The thigh of a walking robot's leg has two side members, which run from the lift servo to the knee. One design should serve left and right; twelve are needed a year.

Datum: the lift axis at the leg's middle, x toward the knee.
- Servo end: the member lies on a face 21.5 mm from the middle. M2 screws sit at x 11 and 25, 14.5 mm above and below. A 22 mm horn stands out round the axis, and a fixed arm runs past 24 mm from the middle. The servo ends at x 38.
- Knee end: at x 112 a cross axle, 24.6 mm long and 8 mm thick, fits between the two members, with a 4.45 mm pilot and an M3 thread at each end.
- At 62.5° above level the thigh must come to rest on level ledges, 9 mm above the axis and 13 to 29 mm toward the hip.
- The servo gives 7.6 N m at stall.

Servo and knee differ in width, so the member has to step in by 9.2 mm. I cut it from 1.5 mm 5052-H32 and joggle it with two 55° bends that begin at x 38, right where the servo ends.

At the servo it is a fork 44 mm wide with a 23.5 mm gap, which passes the 22 mm horn with 0.75 mm to spare on each side. The fork's ends are slanted at 62.5°, so they land flat on the ledges and the thigh needs no separate stop.

Past the step it narrows to 24 mm. At stall about 4.3 N m is left there, half in each member: 2,150 / (1.5 × 24² / 6) = 15 MPa.

The knee hole is reamed to 4.5 mm for the axle's pilot and countersunk on the inside, so the axle's end seats flat. The outline is symmetrical about its length, so one part fits both sides.

The part in OpenSCAD (millimetres):

```openscad
// Thigh side. A fork on the servo, joggled in to the width of the knee; z is out from the leg's middle.

$fn = 96;
eps = 0.01;

CLEAR = 2.4;  // clearance hole for M2, ISO 273 medium
EDGE = 0.3;  // width of the countersink round the knee hole
SHEET = 1.5;
THIGH = 112;
LIFT_HIGH = 62.5;
LIFT_H = 40;
SERVO_HOLE_X = [-11, -25];
SERVO_HOLE_Y = 14.5;
FRAME_W = 44;  // over the fork
FRAME_GAP = 23.5;  // between its prongs
LEDGE_TOP = 9;
FORK_ROOT = 32;
PRONG_R = 1;
JOGGLE_X = 38;
JOGGLE_ANGLE = 55;
SHOULDER_X = 49;
SHOULDER_R = 2.5;
THIGH_W = 24;
LINK_SPAN = 24.6;  // between the plates of a link or thigh
PILOT_D = 4.5;
PILOT_SINK = PILOT_D + 2 * EDGE;  // the knee hole is countersunk from inside to clear the root of the axle's pilot
SIDES = [1, -1];
FORK_Y = LIFT_H / 2 + SHEET;
JOGGLE = FORK_Y - LINK_SPAN / 2;

// The points of an arc of radius r that rounds the corner b between a and c.
function arc(a, b, c, r) =
    let (
        u = (a - b) / norm(a - b),
        v = (c - b) / norm(c - b),
        half = acos(u * v) / 2,
        centre = b + (u + v) / norm(u + v) * r / sin(half),
        start = b + u * r / tan(half) - centre,
        turn = sign(cross(-u, v)) * (180 - 2 * half),
        n = ceil($fn * abs(turn) / 360)
    )
    [for (i = [0:n])
        let (t = turn * i / n)
        centre + [start.x * cos(t) - start.y * sin(t), start.x * sin(t) + start.y * cos(t)]];

// A polygon from [x, y, corner radius].
module rounded_polygon(corners) {
    n = len(corners);
    xy = [for (p = corners) [p.x, p.y]];
    polygon([for (i = [0:n - 1])
        each corners[i][2] == 0
            ? [xy[i]]
            : arc(xy[(i + n - 1) % n], xy[i], xy[(i + 1) % n], corners[i][2])]);
}

// A thigh side from the lift axis.
module thigh_plan() {
    notch = LEDGE_TOP / sin(LIFT_HIGH);  // the prongs' ends are slanted to lie flat on the yoke's ledges
    half = [
        [FORK_ROOT, FRAME_GAP / 2, SHOULDER_R],
        [notch - FRAME_GAP / 2 / tan(LIFT_HIGH), FRAME_GAP / 2, PRONG_R],
        [notch - FRAME_W / 2 / tan(LIFT_HIGH), FRAME_W / 2, PRONG_R],
        [SHOULDER_X, FRAME_W / 2, SHOULDER_R],
        [SHOULDER_X, THIGH_W / 2, SHOULDER_R],
        [THIGH, THIGH_W / 2, 0]
    ];
    difference() {
        union() {
            rounded_polygon(concat(
                half,
                [for (i = [len(half) - 1:-1:0]) [half[i].x, -half[i].y, half[i][2]]]
            ));
            translate([THIGH, 0]) circle(d = THIGH_W);
        }
        for (x = SERVO_HOLE_X, s = SIDES)
            translate([-x, s * SERVO_HOLE_Y]) circle(d = CLEAR);
    }
}

// The joggled sheet, seen from the side.
module section() {
    run = JOGGLE / tan(JOGGLE_ANGLE);
    lead = SHEET * tan(JOGGLE_ANGLE / 2);
    rounded_polygon([
        [-FRAME_W / 2, FORK_Y, 0],
        [JOGGLE_X, FORK_Y, SHEET],
        [JOGGLE_X + run, LINK_SPAN / 2, 2 * SHEET],
        [THIGH + THIGH_W, LINK_SPAN / 2, 0],
        [THIGH + THIGH_W + lead, LINK_SPAN / 2 + SHEET, 0],
        [JOGGLE_X + run + lead, LINK_SPAN / 2 + SHEET, SHEET],
        [JOGGLE_X + lead, FORK_Y + SHEET, 2 * SHEET],
        [-FRAME_W / 2 + lead, FORK_Y + SHEET, 0]
    ]);
}

module knee_hole() {
    translate([0, 0, -1]) cylinder(h = SHEET + 2, d = PILOT_D);
    translate([0, 0, -eps])
        cylinder(h = PILOT_SINK / 2 + eps, r1 = PILOT_SINK / 2 + eps, r2 = 0);
}

difference() {
    intersection() {
        rotate([90, 0, 0]) linear_extrude(2 * FRAME_W, center = true) section();
        linear_extrude(FRAME_W) thigh_plan();
    }
    translate([THIGH, 0, LINK_SPAN / 2]) knee_hole();
}
```
